A small servo tilts a robot's wrist or neck through a push rod. We need the lever between servo and rod, 60 a year.

Datum: servo axis and output face.
- Output: 10 mm pilot, 1.5 mm high; four M2.5 threads, 6 deep, on a 17 mm circle at 45 degrees; a 2 mm pin on the same circle, square to the lever.
- Rod: 9 mm wide, 2.5 thick. It turns on an M3 shoulder screw, thread 4.5 long, 16 mm from the axis. The screw's seat must be 13.2 mm above the output face, level with the seat at the rod's other end.
- A fixed cheek, 16 mm wide, crosses over the axis 13.4 mm above the output face.
- Swing: 35 degrees each way. Torque: 3.3 N m rated, 4.8 peak.
- Nothing beyond 22 mm from the axis.

Everything has to stay under a cheek only 0.2 mm above the rod's seat, so the lever is one block with a flat top, 13.2 mm high throughout, and its screws are sunk. The M2.5 heads go down wells that leave 3 mm clamped; an M2.5 × 8 then holds 5 mm of thread.

I mill it from 6061-T6 plate in two set-ups, one for each face. The hub has a radius of 12.5 mm, which leaves 1.4 mm outside the wells. It runs on tangents into an arm that ends in a 9 mm round eye, as wide as the rod.

At peak the rod pulls across the arm with 4.8 / 0.016 = 300 N. On a section of 9 × 13.2 mm that bends the arm by at most 27 MPa, so the height set by the rod's seat is ample. The pin's hole is 2.1 mm, and the M3 thread is 6 mm deep.

CAD program (CadQuery, mm):

```python
"""Servo crank."""

import math
import cadquery as cq

PITCH = {2.5: 0.45, 3: 0.5, 4: 0.7, 5: 0.8, 6: 1, 8: 1.25, 10: 1.5}  # ISO 261
CLEAR = {2.5: 2.9, 3: 3.4, 4: 4.5, 5: 5.5, 6: 6.6, 8: 9}  # ISO 273, medium
COUNTERBORE = {2.5: 5.2, 3: 6.2, 4: 7.6, 5: 9.5, 8: 14}
DOWEL_PLAY = 0.1
SERVO_OUT = 39
SERVO_PCD, SERVO_PILOT, SERVO_PIN = 17, 10, 2
FORK_X = (26.2, 31.2)
GIMBAL_X = 26
CRANK = 16


def lobe(radius, reach, width):
    """Sketch of a disc that runs out on tangents to a round end, toward +y."""
    half = width / 2
    angle = math.atan2(reach, half) - math.acos(radius / math.hypot(reach, half))
    u, v = radius * math.cos(angle), radius * math.sin(angle)
    return (
        cq.Workplane("XY")
        .moveTo(-u, v)
        .threePointArc((0, -radius), (u, v))
        .lineTo(half, reach)
        .threePointArc((0, reach + half), (-half, reach))
        .close()
    )


CRANK_L = GIMBAL_X + FORK_X[0] - SERVO_OUT

part = lobe(12.5, CRANK, 9).extrude(CRANK_L)

# Pilot bore and holes for the servo's output, with its clocking pin
part = (
    part.faces(">Z")
    .workplane(origin=(0, 0, 0))
    .pushPoints([(0, 0)])
    .hole(SERVO_PILOT)
    .polarArray(SERVO_PCD / 2, 45, 360, 4)
    .cboreHole(CLEAR[2.5], COUNTERBORE[2.5], CRANK_L - 3)
    .pushPoints([(SERVO_PCD / 2, 0)])
    .hole(SERVO_PIN + DOWEL_PLAY)
)

# Blind thread, drilled three pitches deeper
part = (
    part.faces(">Z")
    .workplane(origin=(0, 0, 0))
    .pushPoints([(0, CRANK)])
    .hole(3, 6)
    .pushPoints([(0, CRANK)])
    .hole(3 - PITCH[3], 6 + 3 * PITCH[3])
)

result = part
```
